- Presses the rubber seal round a transformer's neutral stem, outdoors, and keeps the live washer above away from the joint below.
- Heights start at the top face of the insulator that it stands on.
- On that face lies a hard ring, 38 to 46 mm across and 2 mm thick, on which this part must come to rest.
- Inside the ring is the seal: 20 mm bore, 32 mm outside, 5 mm thick. It must end up 4 mm thick, with room to spread.
- The stem is 20 mm thick, and threaded from 16 upward. A washer, 21 to 37 mm across, and a nut press on this part.
- Clamping force: at most about 8 kN (estimate, to be tested).
- Rain, sun, −25 to 40 °C, with hot oil under the seal.
- Yearly need: 500, one per transformer.

The seal's squeeze should depend on hard faces and not on the fitter's hand. The cap therefore has a recess 2 mm deep. With the 2 mm ring it leaves exactly 4 mm for the seal once the cap has landed. Squeezed by a fifth, the seal spreads from 32 to about 34 mm; the recess is 38 wide.

Glazed porcelain insulates in the rain and doesn't creep under the nut. Every surface is round, so the cap is turned from a dried blank without needing a die, then glazed and fired. The seats of seal and washer are ground flat.

At 20 mm high, its top lies at 22, so 6 mm of thread remain below the washer for drawing up. The height also adds about 25 mm of surface between washer and joint.

The outside is 48 mm. The top's rounded edge leaves a flat of 42, which carries the whole 37 mm washer. The 22 mm bore clears the stem by 1 mm all round.

The model, in build123d:

```python
"""Neutral cap. Here z = 0 is the face that lands on the hard ring, 2 above the insulator's top face."""

from build123d import *

SEAL_ROOM = 3
NEUTRAL = dict(stem=20, pitch=2.5, hole=45, r=37, neck=24, high=52, cap=20, nut=10, washer=3, top=128, foot=-80, seal=32, stop=53, collar=40)  # bushing 1/630
CAP_RECESS = 2


def outline(points, plane=Plane.XY):
    """A closed outline; a third number rounds that corner."""
    with BuildSketch(plane) as sketch:
        Polygon(*[p[:2] for p in points], align=None)
        for u, v, radius in (p for p in points if len(p) == 3):
            fillet(sketch.vertices().sort_by_distance((u, v, 0))[0], radius)
    return sketch.sketch


def turned(points):
    """A body of revolution about z from its half section (r, z)."""
    with BuildPart() as body:
        revolve(outline(points, Plane.XZ), Axis.Z)
    return body.part


size = NEUTRAL

neck, bore, recess = size["neck"], size["stem"] / 2 + 1, size["seal"] / 2 + SEAL_ROOM

result = turned([(bore, CAP_RECESS), (recess, CAP_RECESS), (recess, 0), (neck, 0, 1.5), (neck, size["cap"], 3), (bore, size["cap"])])
```
